- The outlet under a pitcher rinser's pan: it takes the used water into a waste hose.
- Pan: 1.5 mm stainless sheet with a 28 mm hole. The piece is fixed to the flat underside, watertight and concentric with the hole.
- Hose: 32 mm inside, pushed on from below and clipped; it needs at least 18 mm of straight length.
- Room: no more than 35 mm below the pan.
- Flow: 5 litres a minute by gravity, with milk residue and cleaning agent.
- Yearly need: 300.

The hose and the hole in the pan set the two main diameters: 32 mm outside and 28 mm inside, which leaves a 2 mm wall. With the bore equal to the hole, water and milk meet no step on their way down.

I choose stainless 304, which welds to the pan and stands the cleaning agent. Hollow bar suits the turning, since only a thin wall remains and solid bar would mostly become chips.

A flange 38 mm across and 2 mm thick lies against the pan. It gives the weld an edge 3 mm outside the tube and stops the hose. Below it 20 mm of plain tube remains for hose and clip, so the piece is 22 mm long. A 0.5 mm chamfer at the lower end helps the hose on. There is no barb, so the clip alone holds the hose.

CAD program (FreeCAD, mm):

```python
"""Rinser drain. Takes a 32 mm waste hose. That hose is not drawn. z = 0 is the pan's underside"""

import FreeCAD as App
import Part
from FreeCAD import Vector

LEAD = 0.5  # lead-in chamfers
DRAIN_D = 32


def turned(points):
    """Revolves a half section of (r, z) about z."""
    wire = Part.makePolygon([Vector(r, 0, z) for r, z in [*points, points[0]]])
    return Part.Face(wire).revolve(Vector(0, 0, 0), Vector(0, 0, 1), 360)


def closed(outside, bore):
    return [*outside, *bore[::-1]]


def drain_profile():
    r = DRAIN_D / 2
    return [(r - LEAD, -22), (r, LEAD - 22), (r, -2), (r + 3, -2), (r + 3, 0)], [(r - 2, -22), (r - 2, 0)]


points = closed(*drain_profile())

result = turned(points)
Part.show(result)
```
